An upright electric motor, with a hydraulic pump hanging below it, stands on a small table on a vehicle's deck. Two legs, one on each side, hold the table's top.

- Datum: the motor's axis and the deck's surface.
- Table top: underside 435 mm up, 360 mm fore and aft, 380 mm across.
- The deck has M12 threads 110 mm ahead of and behind the axis, 235 mm to each side.
- The pump's case is 200 × 190 mm. On one side, a 26 mm pressure hose leaves it 93 mm up and a 12 mm drain hose 221 mm up.
- Supported mass: 260 kg, centred about 620 mm up.
- Shock: 1 g sideways as the vehicle travels.
- Oil, rain and vibration.
- Four legs a year.

Each leg is an L of 10 mm S235, laser-cut and bent once, with its 80 mm foot turned outward so that the bolts can be reached from above. It is 340 mm long, 10 mm inside the table's top at each end for the weld.

A window of 200 × 330 mm lets the hoses out and a hand in to the pump. Both legs have it, so one blank serves each side.

The window leaves two posts 70 mm wide, and they set the thickness. At 1 g each leg takes 1.28 kN sideways. With foot and top both held, the moment at the window's end is 1.28 kN × 0.165 m = 0.21 kN m, which gives 90 MPa in the posts. At 6 mm it would be 250 MPa, above yield.

The window's corners have a 50 mm radius, since they lie where the posts bend most.

The model, in CadQuery:

```python
"""Stand leg."""

import cadquery as cq

CLEAR = {3: 3.4, 5: 5.5, 6: 6.6, 8: 9, 10: 11, 12: 13.5, 14: 15.5, 16: 17.5, 20: 22, 24: 26}
BEND_R = {2: 2.5, 3: 4, 4: 5, 5: 6.5, 6: 10, 8: 14, 10: 18, 12: 25}  # inner radius for each thickness
STAND_HIGH = 435
STAND_WIDE = 360
STAND_LEG_T = 10
STAND_FOOT = 80
STAND_WINDOW = (200, 330)

y = STAND_WIDE / 2
part = (
    cq.Workplane("YZ")
    .polyline([
        (y - STAND_LEG_T, 0),
        (y + STAND_FOOT, 0),
        (y + STAND_FOOT, STAND_LEG_T),
        (y, STAND_LEG_T),
        (y, STAND_HIGH),
        (y - STAND_LEG_T, STAND_HIGH),
    ])
    .close()
    .extrude(STAND_WIDE / 2 - 10, both=True)
    .edges(cq.selectors.NearestToPointSelector((0, y, STAND_LEG_T)))
    .fillet(BEND_R[STAND_LEG_T])
    .edges(cq.selectors.NearestToPointSelector((0, y - STAND_LEG_T, 0)))
    .fillet(BEND_R[STAND_LEG_T] + STAND_LEG_T)
)

bolt_y = (STAND_WIDE + 2 * STAND_FOOT - 50) / 2
bolts = (
    cq.Workplane("XY")
    .pushPoints([(-220 / 2, bolt_y), (220 / 2, bolt_y)])
    .circle(CLEAR[12] / 2)
    .extrude(STAND_LEG_T)
)

# for the pump's hoses
window = (
    cq.Workplane("XZ", origin=(0, y, STAND_HIGH / 2))
    .rect(*STAND_WINDOW)
    .extrude(STAND_LEG_T)
    .edges("|Y")
    .fillet(50)
)

result = part.cut(bolts).cut(window)
```
